- Last gear of a tool changer's locking drive; it swings a crank pin that moves the locking lever.
- Heights count from the plate below, angles from the front.
- Axle: fixed 3 mm pin. A bridge lies above, at 13.5 mm.
- Pinion: 12 teeth, module 0.4, 20°, shift +0.3; axis 15.6 mm away at 25°; teeth from 8 to 13.4 mm height. Reduction 66 to 12.
- Two other wheels, 22.2 mm across, turn below 8 mm height, with axes 15.6 mm away.
- Crank pin: 4 mm, at radius 7.5 mm; swings from 80° through 0° to -102°. In a jam at mid-swing, the lever loads it with 600 N at 19.45 mm height.
- A sensor at 180°, 10.9 mm high, must see a 3 x 3 mm magnet only near the -102° end.
- Torque 4.5 Nm at most; greased. Build 400 a year.

Gear and crank are one part, so no joint between them has to carry the 4.5 Nm. It is 42CrMo4, turned, drilled, hobbed, nitrided and ground.

The 66 teeth have a shift of -0.3 to suit the pinion. They are 5 mm wide and take 4.5 / 0.0132 = 340 N. They sit at the top, above the two other wheels.

The lever pushes 6 mm above the gear and tries to tilt it. A hub therefore extends the bore to 13.3 mm. From a push of 600 N alone, the upper end of the bore then takes about 600 x 19.3 / 13.3 = 870 N; with a bore only as long as the teeth it would be 600 x 11 / 5 = 1,320 N. The hub is 7 mm across and passes the wheels with 1 mm to spare. The bore has 0.05 mm of running play.

The crank pin is pressed through the full 5 mm. The magnet's hole enters the rim 80° ahead of the pin, as the crank turns to lock. It faces the sensor at the locked end, and its centre stays 25° from the nearest point of the rim that comes opposite the pinion.

The model, in FreeCAD:

```python
"""Crank gear, drawn with its crank pin at 0 degrees, on +x.

The model's zero is the hub's lower end, 0.1 mm above the plate. The constants ending in _Z count from the
tool changer's mounting face, 24 mm below the plate's top.
"""

import FreeCAD as App
import Part
from FreeCAD import Vector
from math import acos, cos, degrees, pi, radians, sin, tan


def polar(radius, angle):
    return Vector(radius * cos(radians(angle)), radius * sin(radians(angle)), 0)


RUN = 0.05
MODULE, SHIFT, BACKLASH = 0.4, 0.3, 0.04
CRANK_TEETH = 66
PIN_D = 3
PIN_L = 20
MOTOR_Z, PLATE_T, BRIDGE_T, END_PLAY = 20, 4, 2.5, 0.1
PLATE_Z, BRIDGE_Z = MOTOR_Z + PLATE_T, MOTOR_Z + PIN_L
GEAR_Z, ROOF_Z = PLATE_Z + END_PLAY, BRIDGE_Z - BRIDGE_T
SHAFT_L = ROOF_Z - END_PLAY - GEAR_Z
HUB_D = 7
CRANK_T = 5
THROW = 7.5
CRANK_PIN_D = 4
CRANK_PIN_SEAT = CRANK_PIN_D - 0.012
FLAG_R, FLAG_WAY = 13.3, -80  # the magnet's outer face, among teeth that never meet the pinion; it comes to the sensor near the -102 degree end
MAGNET_L = 3
MAGNET_HOLE = 3.1


def tip_radius(teeth, shift):
    return MODULE * (teeth / 2 + 1 + shift)


def toothing(teeth, shift):
    """Involute teeth of 20 degrees, the first one on +x."""
    pressure, tip = radians(20), tip_radius(teeth, shift)
    base, root = MODULE * teeth / 2 * cos(pressure), tip - 2.25 * MODULE
    half = (pi / 2 + 2 * shift * tan(pressure) - BACKLASH / MODULE) / teeth + tan(pressure) - pressure

    def flank(tooth, side):
        rolls = [(r, acos(min(1, base / r))) for r in (root, (root + tip) / 2, tip)]
        return [polar(r, 360 * tooth / teeth + side * degrees(half - tan(roll) + roll)) for r, roll in rolls]

    edges = []
    for tooth in range(teeth):
        rise, fall = flank(tooth, -1), flank(tooth, 1)
        following = flank((tooth + 1) % teeth, -1)
        edges += [
            Part.Arc(*rise).toShape(),
            Part.LineSegment(rise[2], fall[2]).toShape(),
            Part.Arc(*reversed(fall)).toShape(),
            Part.LineSegment(fall[0], following[0]).toShape(),
        ]
    return Part.Face(Part.Wire(edges))


gear = toothing(CRANK_TEETH, -SHIFT).extrude(Vector(0, 0, CRANK_T))
gear.translate(Vector(0, 0, SHAFT_L - CRANK_T))
hub = Part.makeCylinder(HUB_D / 2, SHAFT_L)
crank = gear.fuse(hub).removeSplitter()
crank = crank.makeFillet(0.5, [
    edge for edge in crank.Edges
    if isinstance(edge.Curve, Part.Circle) and edge.isClosed() and 1 < edge.CenterOfMass.z < SHAFT_L - 1
])

bore = Part.makeCylinder((PIN_D + RUN) / 2, SHAFT_L + 2, Vector(0, 0, -1))
pin_seat = Part.makeCylinder(CRANK_PIN_SEAT / 2, CRANK_T + 2, Vector(THROW, 0, SHAFT_L - CRANK_T - 1))
magnet_hole = Part.makeCylinder(
    MAGNET_HOLE / 2, MAGNET_L + 1, Vector(FLAG_R - MAGNET_L, 0, SHAFT_L - CRANK_T / 2), Vector(1, 0, 0)
)
magnet_hole.rotate(Vector(0, 0, 0), Vector(0, 0, 1), FLAG_WAY)

result = crank.cut(bore).cut(pin_seat).cut(magnet_hole)
Part.show(result)
```
